Inside the largest arm drive, a fast hollow motor shaft turns round the joint's wiring. I want a tube between them that turns with the slow output. Datum is the gear's output face; minus is toward the motor.

- Output flange: 14 mm bore from -12 to 0. The tube is bonded here.
- Link: 15 mm bore from 0 to +7, to be centred by the tube.
- Seal: a 10 mm lip from -30 to -26, turning at 3,000 rpm.
- Motor shaft: 12 mm bore from -102.5 to -31.
- Bearing 6700: 10 mm bore from -106.5 to -103.5.
- Magnetic encoder ring: 10 mm bore from -111 to -106.5, held by a set screw.

Plugs 4 mm across must pass beside the other cores and a 0.3 mm liner. The joint's torque goes through other parts. Twenty a year.

Everything behind the gear fits a 10 mm shaft, so the tube has one plain 10 mm shank that can be ground in one go for seal, bearing and encoder ring. It leaves 1 mm of air all round in the motor's shaft. An 8 mm bore gives the wiring 7.4 mm inside the liner and leaves a 1 mm wall, enough because no torque passes.

At the gear it grows to 14 mm for the bonded seat, then to a 14.97 mm head, 5 mm long. The small step stops on the output face and sets the tube's position; the head centres the link.

The lip runs at π × 10 mm × 50 /s = 1.6 m/s, so the track has to be smooth, hard and free of rust. Stainless 304 doesn't rust, and it is barely magnetic beside the encoder ring. But it is too soft: annealed it is below 20 HRC, and the lip wants at least 30 HRC. Bare, the track would wear to a groove and let the gear's grease into the motor's shaft, so the shank must have 0.05 mm of hard chrome, which is not magnetic either. I turn the tube from thick-walled tube, 116 mm long, with the shank at 9.9 mm, break the bore's edges, have the shank chromed and grind it to 10 mm.

The part in build123d (millimetres):

```python
"""Cable tube 20. Turns with the output, shields the harness and carries the output code ring; its head stops on the output and centres the link.
The gear's output face, the brief's datum, is at z = 41 here; minus is toward the motor in both"""

from types import SimpleNamespace as Sizes
from build123d import *

GAP = 1
GEAR_SEAT = 3
LINK_FLOOR = 7
LINK_BORE = 15
LARGE = Sizes(name="20", ring=98, flange=93, rim=10, pcd=82, bolt=5, bolt_l=22, pilot=56, spigot=3, gear=72, spline=52, top=41, relief=94,
              output=58, proud=1.1, centre=14, out_pcd=32, out_bolts=8, out_bolt=6, out_thread=9, out_bolt_l=16, washer=(11, 1.6),
              case=72, stator=60, gap=36, iron=-7, stack=30, seat=28, lead=25, watts=300, rated=64, peak=107, holds=0.9, grams=(980, 400, 70, 210))
MEDIUM = Sizes(name="17", ring=84, flange=79, rim=8, pcd=71, bolt=4, bolt_l=20, pilot=48, spigot=2, gear=63, spline=44, top=40, relief=80,
               output=49.5, proud=1.1, centre=10, out_pcd=27, out_bolts=6, out_bolt=5, out_thread=10, out_bolt_l=16, washer=(9, 1),
               case=60, stator=50, gap=30, iron=-7, stack=20, seat=24, lead=20.5, watts=160, rated=35, peak=60, holds=0.5, grams=(680, 180, 30, 150))
SMALL = Sizes(name="14", ring=77, flange=73, rim=7, pcd=65, bolt=4, bolt_l=20, pilot=38, spigot=2, gear=56, spline=36, top=37, relief=73,
              output=42.5, proud=0.5, centre=11, out_pcd=23, out_bolts=6, out_bolt=4, out_thread=8, out_bolt_l=14, washer=(8, 0.8),
              case=50, stator=40, gap=25, iron=-11, stack=12, seat=20, lead=17, watts=70, rated=14, peak=30, holds=0.2, grams=(520, 80, 14, 100))
TUBE_D = 10
TUBE_BORE = 8
TUBE_EDGE = 0.3
TUBE_HEAD = 5
FRONT_BEARING_Z = -6
WINDING = 4
WINDING_AIR = 1
END_PLATE_T, END_SPIGOT, BRAKE_T, HEAD_T = 6, 2, 11, 8.5
CODE_RING_T = 4
READING_GAP = 0.5
OUTPUT_T = 12
FIT = 0.03
LEAD_IN = 0.5
for size in (LARGE, MEDIUM, SMALL):
    size.overhang = FRONT_BEARING_Z - size.iron
    size.nest = WINDING + WINDING_AIR - size.overhang
    size.back = size.iron - size.stack - size.overhang - END_SPIGOT
    size.brake = size.back - END_PLATE_T
    size.head = size.brake - BRAKE_T
    size.tail = size.head - HEAD_T
    size.shaft_end = size.head - READING_GAP - CODE_RING_T
    size.tube_end = size.tail - READING_GAP - CODE_RING_T
    size.floor = size.top + LINK_FLOOR
    size.bolt_seat = GEAR_SEAT + size.rim
    size.heads = size.bolt_seat + size.bolt + GAP


def outline(points, plane=Plane.XY):
    """A sketch through corners (u, v), or (u, v, radius) where one is rounded."""
    with BuildSketch(plane) as sketch:
        with BuildLine():
            Polyline(*[p[:2] for p in points], close=True)
        make_face()
        for u, v, radius in (p for p in points if len(p) == 3 and p[2]):
            fillet(sketch.vertices().sort_by_distance((u, v, 0))[0], radius)
    return sketch.sketch


def half_section(points):
    """A turned piece's half section through (diameter, z) corners; a third number is the chamfer of that corner."""
    corners = [Vector(p[0] / 2, p[1]) for p in points]
    path = []
    for k, (p, corner) in enumerate(zip(points, corners)):
        sides = (corners[k - 1], corners[(k + 1) % len(corners)])
        path += [corner + (s - corner).normalized() * p[2] for s in sides] if len(p) == 3 else [corner]
    return outline([(p.X, p.Y) for p in path], Plane.XZ)


def tube_outside(s):
    """(diameter, z) corners from tail to head: the shank, the seat in the gear's centre bore, and the head."""
    seat = [(TUBE_D, s.top - OUTPUT_T), (s.centre, s.top - OUTPUT_T + (s.centre - TUBE_D) / 4)] if s.centre > TUBE_D else []
    return [(TUBE_D, s.tube_end, TUBE_EDGE), *seat, (s.centre, s.top), (LINK_BORE - FIT, s.top), (LINK_BORE - FIT, s.top + TUBE_HEAD, LEAD_IN)]


s = LARGE
grinding_stock = 0

outside = [(d + 2 * grinding_stock, z, *(e + grinding_stock for e in edge)) for d, z, *edge in tube_outside(s)]
with BuildPart() as tube:
    revolve(half_section([*outside, (TUBE_BORE, s.top + TUBE_HEAD, TUBE_EDGE), (TUBE_BORE, s.tube_end, TUBE_EDGE)]), Axis.Z)

result = tube.part
```
